Two dished wire guards enclose a fan's impeller. This part joins them into one cage and forms its outer edge. Users open it for cleaning, but only with a screwdriver.

Datum: the fan's axis and the rear hoop's middle plane, forward positive.

- Rear hoop: 3.5 mm steel wire, 398.8 mm outside diameter, fixed to the fan.
- Front hoop: 3.5 mm wire, 395.5 mm outside diameter, 49.5 mm forward. It stays in this part when the cage is opened.
- The rear hoop may be 1 mm small in diameter, and this part 1 mm large; it must still grip.
- Outside limit: 460 mm over everything.
- Push at the edge: 40 N.
- Rooms of 0 to 40 °C; 30,000 a year.

Gripping hoops that vary in size calls for a ring that can close on them. I mould it in ABS as a band 404 mm across and 60 mm wide, slit at the bottom, with a 2.9 mm screw across the slit in a small lug. The lug reaches 211 mm from the axis.

Closing 2 mm of diameter takes 6.3 mm of circumference. The slit is about 7.2 mm wide at the rear hoop, so at 20 °C the screw still draws tight there. It narrows to 1 mm at the front, where it would show.

The lug is long enough to cover its 13 mm screw when the slit closes. With hoop and ring at those limits it closes by 4 mm at the screw, from 17.5 to 13.5 mm, and the sharp point stays 0.5 mm inside. With a lug 3 mm shorter it would stand 2.5 mm out where people clean.

Inside, beads hold the wires: a 1 mm bead on each side of the rear hoop, and a 2 mm bead behind the front hoop, which rests against the front lip. In a room 20 K warmer the plastic outgrows the steel by 78 × 10⁻⁶ × 20 × 198 = 0.3 mm, so on a part of nominal size each rear bead still holds by 0.7 mm all round, or by 0.4 mm at one side when all the play gathers there.

On a large part the front bead needs its 2 mm. The slit's front edges meet after 1.1 mm, which takes only 0.18 mm off the radius there. The hoop's groove has 0.03 mm of play to begin with. If this part is 1 mm large and the room is at 40 °C, the front hoop has 0.03 + 0.5 + 0.31 − 0.18 = 0.66 mm of play all round, or 1.3 mm at the top when it hangs down. That would clear a 1 mm bead, and a push could drive the front guard in toward the impeller; the 2 mm bead still holds by 0.7 mm. Its front face lies 1.8 mm behind the hoop's middle, just clear of the wire.

Beads this low strip off the core, because the slit ring springs open; the 2 mm bead asks for 2π × 2 = 12.6 mm at the slit. A slide makes the screw's hole.

The model, in CadQuery:

```python
"""Rim. z runs forward along the fan's axis and y up; the rear hoop's middle plane lies at z = 22.95."""

import cadquery as cq
from math import cos, radians, sin

WALL = 2.5
PILOT_S = 2.3
PLATE_T = 1.2
RIM_D, RIM_REAR, RIM_FRONT, LIP_D = 404, 17, 77, 390
SLIT, LUG_NEAR, LUG_FAR, LUG_R, LUG_Z, LUG_AT = (8, 1), -5, 12.5, 5, 48, 206  # the lug covers the point of its 13 mm screw even when the slit is shut
BEAD, FRONT_BEAD = 1, 2  # hold the guards' hoops in the rim; a room 20 K warmer takes 0.3 of each, and on a rim 1 mm too large the front hoop can hang 1.3 clear
SPOKE_WIRE = 2.8
REAR_WIRE = 3.5
HOOP_WIRE = 3.5
SET_DOWN = 0.3  # crossing wires sink into each other when they are resistance welded
SPOKE_FLAT = 22
DOME_R = 1100
DOME_ANGLE = 6.3
KNEE_R = 14
FRONT_START, REAR_START, FRONT_Z, HOOP_DROP = 38, 39.3, 92.5, 20
REAR_Z = PLATE_T + REAR_WIRE / 2
KNEE = (SPOKE_FLAT + (DOME_R - KNEE_R) * sin(radians(DOME_ANGLE)), (DOME_R - KNEE_R) * cos(radians(DOME_ANGLE)) - DOME_R)
FRONT_HOOP, REAR_HOOP = (r + KNEE[0] + KNEE_R + (wire + HOOP_WIRE) / 2 - SET_DOWN for r, wire in ((FRONT_START, SPOKE_WIRE), (REAR_START, REAR_WIRE)))


def rim_slit():  # wide enough for the screw to draw a rim 1 mm too large tight on a rear hoop 1 mm too small
    rear, front = SLIT[0] / 2, SLIT[1] / 2
    return (
        cq.Workplane("XZ", origin=(0, -(RIM_D / 2 - 15), 0))
        .polyline([(-rear, RIM_REAR - 1), (rear, RIM_REAR - 1), (front, RIM_FRONT + 1), (-front, RIM_FRONT + 1)])
        .close()
        .extrude(30)
    )


def lug_hole():
    centre = (0, -LUG_AT, LUG_Z)
    clearance = cq.Workplane("YZ", origin=centre).circle(1.6).extrude(LUG_NEAR - 1)
    pilot = cq.Workplane("YZ", origin=centre).circle(PILOT_S / 2).extrude(LUG_FAR + 1)
    return clearance.union(pilot)


r, lip, wire = RIM_D / 2, RIM_FRONT - WALL, HOOP_WIRE / 2 + 0.03
(a, front), (b, rear) = (FRONT_HOOP + wire, FRONT_Z - HOOP_DROP), (REAR_HOOP + wire, REAR_Z + HOOP_DROP)

rim = (
    cq.Workplane("XZ")
    .polyline([
        (r, RIM_REAR), (r - 1, RIM_FRONT), (LIP_D / 2, RIM_FRONT), (LIP_D / 2, lip), (a - 0.03, lip),
        (a, front - 1.8), (a - FRONT_BEAD, front - 1.8), (a - FRONT_BEAD, front - 2.2), (a + 1.1, front - 6),  # bead behind the front hoop
        (b - 0.1, rear + 5), (b - BEAD, rear + 2.3), (b - BEAD, rear + 1.6), (b - 0.03, rear + 1),  # beads on both sides of the rear hoop
        (b, rear - 1.6), (b - BEAD, rear - 1.6), (b - BEAD, rear - 2.4), (b + 0.2, RIM_REAR),
    ])
    .close()
    .revolve(360, (0, 0, 0), (0, 1, 0))
    .faces(">Z").edges(cq.selectors.RadiusNthSelector(-1)).fillet(1.5)
    .faces(">Z").edges(cq.selectors.RadiusNthSelector(0)).fillet(0.5)
)

lug = (
    cq.Workplane("YZ", origin=(LUG_NEAR, 0, 0))
    .polyline([
        (-r + 1, RIM_REAR), (-r + 1.5, LUG_Z + LUG_R + 1), (-LUG_AT - LUG_R, LUG_Z + LUG_R - 1),
        (-LUG_AT - LUG_R, LUG_Z - LUG_R + 1), (-r - 0.3, LUG_Z - LUG_R - 1), (-r - 0.05, RIM_REAR),
    ])
    .close()
    .extrude(LUG_FAR - LUG_NEAR)
    .edges("|X").edges("<Y").fillet(3)
)

result = rim.union(lug).cut(rim_slit()).cut(lug_hole())
```
